The ROV's tether must pull on the frame, not on its plugs. It is gripped on the top rear rail between two equal halves; design the half. Two are needed a year.

The three cables run in a split rubber insert, 18 mm across and 40 mm long, which grips them when it is squeezed by about 1 mm. It lies square across the rail. The rail's top is 25.4 mm wide and 3.2 mm thick, with two M4 clearance holes, 25.4 mm apart along the rail, one on each side of the insert's axis. The longest M4 screws we keep are 40 mm; nut, washer and thread end take 4.4 mm.

Towing, or full thrust on a snagged tether, pulls with 60 N. The cables also bend up and down where they leave. It works in pool water and sun.

Screw length sets the height. Two halves, the 3.2 mm rail and 4.4 mm for the nut must fit into 40 mm, so a half can be 16.2 mm high at most; I take 15 mm. Nylon PA12, printed from powder and dyed, needs no tooling for two pieces and doesn't rust.

The half is a 40 x 40 mm block with a half-round channel for a 17 mm bore. When the halves meet, the 18 mm insert is squeezed by 1 mm, however hard the screws are pulled. Above the channel 6.5 mm of nylon remain.

The 4.5 mm screw holes stand 12.7 mm either side of the axis, with 1.95 mm of wall to the channel. Its ends flare by 1 mm, so no sharp edge bites the insert where the cables bend. Whether the rubber holds 60 N has to be tried with a pull test.

CAD program (build123d, mm):

```python
"""Tether saddle. Half of the clamp: it parts at z = 0, and the tether runs along X."""

from build123d import *

SIDES = (-1, 1)
pitch = 25.4  # between the rail's two screw holes
screw_hole = 4.5
mouth_break = 1  # flare at both ends of the channel
screw_pair = [s * pitch / 2 for s in SIDES]
saddle_l, saddle_w, saddle_h, saddle_bore = 40, 40, 15, 17  # the halves close on each other, and squeeze the rubber bush 1 mm

with BuildPart() as saddle:
    with BuildSketch():
        RectangleRounded(saddle_w, saddle_l, 3)
        with Locations([(0, y) for y in screw_pair]):
            Circle(screw_hole / 2, mode=Mode.SUBTRACT)
    extrude(amount=saddle_h)
    r, x = saddle_bore / 2, saddle_w / 2
    with BuildSketch():
        Polygon((-x, 0), (x, 0), (x, r + mouth_break), (x - mouth_break, r), (mouth_break - x, r), (-x, r + mouth_break), align=None)
    revolve(axis=Axis.X, mode=Mode.SUBTRACT)

result = saddle.part
```
